- Pushes the rod that raises a toy truck's body into a robot, sweeping 123° and back.
- Datum: the gearbox's outer face, on the output shaft's axis; distances run outwards.
- Shaft: acetal hexagon, 5.96 mm across flats, from 0.3 to 3.5 mm. A screw with a 7 mm washer, 0.5 thick, closes its end.
- Rod: acetal; its eye lies 31 mm from the axis, between 6.3 and 9.1 mm out, with a 2.7 mm hole.
- Steel pin through the rod: 2.5 mm, with its tip at 0.3 mm and its knurl between 0.6 and 3.3. It must stay fixed in the crank.
- Worst load: 0.57 N m at the shaft, with up to 45 N along the rod at either end of the stroke.
- 60,000 a year.

Acetal's strength is ample here. The rod is acetal too, and that pair wears faster than acetal on nylon or steel, but the steel pin takes the rod's load and the two only brush each other, slowly. The hub is 12 mm across, which leaves 2.5 mm of wall at the hexagon's corners.

The arm is 4 mm thick and tapers to 7.5 mm at the pin. It starts 0.3 mm clear of the gearbox. A recess 0.8 mm deep lets the washer sit level with the hexagon's end, which leaves 3.2 mm of hexagon to drive it.

The rod runs further out than the arm's face, so a 6.3 mm boss carries the pin's hole to within 0.15 mm of the rod. The hole is 2.47 mm, and the pin's knurl bites in at its inner end.

A pocket 2 mm deep keeps the arm's section even for moulding. The mould parts at the inner face, and everything draws along the shaft.

CAD program (OpenSCAD, mm):

```openscad
// Crank. The shaft's axis is y, which runs outwards from the truck's middle; the gearbox's outer face lies at y = 12.1.

$fn = 96;

DRAFT = 0.6;  // degrees
PIN_TIGHT = 2.47;
CRANK_R = 31;
CRANK_Y = [12.4, 16.4];
CRANK_HEX = 6;
CRANK_SEAT = 15.6;  // the crank's washer lies on the seat
ROD_Y = [18.4, 21.2];
eps = 0.01;

// A boss, or the pin that cores a hole; it narrows toward its end by the draft.
module rod(x, d, start, end, taper = DRAFT) {
    length = abs(end - start);
    narrow = d / 2 - length * tan(taper);
    translate([x, 0, min(start, end)])
        cylinder(h = length, r1 = end > start ? d / 2 : narrow, r2 = end > start ? narrow : d / 2);
}

// A drafted boss whose end is rounded.
module rounded_rod(x, d, start, end, edge, taper = DRAFT) {
    length = end - start;
    centre = [d / 2 - (length - edge) * tan(taper) - edge / cos(taper), length - edge];
    steps = 12;
    translate([x, 0, start])
        rotate_extrude()
            polygon(concat(
                [[0, 0], [d / 2, 0]],
                [for (k = [0:steps])
                    let (a = taper + (90 - taper) * k / steps)
                    centre + edge * [cos(a), sin(a)]],
                [[0, length]]
            ));
}

// A hexagonal hole; it narrows toward its end by the draft.
module hexagon(flats, start, end) {
    length = end - start;
    translate([0, 0, start])
        cylinder(h = length, r1 = flats / sqrt(3), r2 = (flats - 2 * length * tan(DRAFT)) / sqrt(3), $fn = 6);
}

// A cored hole with a lead-in chamfer at its mouth; the core pin stands out of the mouth by reach.
module bore(x, d, mouth, end, reach = 0.3, lead = 0.3) {
    r = d / 2;
    translate([x, 0, 0])
        rotate_extrude()
            polygon([
                [0, end], [r, end], [r, mouth - lead],
                [r + lead, mouth], [r + lead, mouth + reach], [0, mouth + reach]
            ]);
}

// Drawn with the shaft's axis upright, then laid along y.
rotate([-90, 0, 0])
difference() {
    union() {
        hull() {
            rounded_rod(0, 12, CRANK_Y[0], CRANK_Y[1], edge = 0.5);
            rounded_rod(CRANK_R, 7.5, CRANK_Y[0], CRANK_Y[1], edge = 0.5);
        }
        rod(CRANK_R, 6.3, CRANK_Y[1] - 0.2, ROD_Y[0] - 0.15);
    }
    hull() {
        rod(9, 6, CRANK_Y[1] + eps, CRANK_Y[1] - 2, 3);
        rod(CRANK_R - 6, 4.2, CRANK_Y[1] + eps, CRANK_Y[1] - 2, 3);
    }
    hexagon(CRANK_HEX, CRANK_Y[0] - eps, CRANK_Y[1]);
    rod(0, 7.4, CRANK_Y[1] + 0.1, CRANK_SEAT);
    bore(CRANK_R, PIN_TIGHT, ROD_Y[0] - 0.15, 12);
}
```
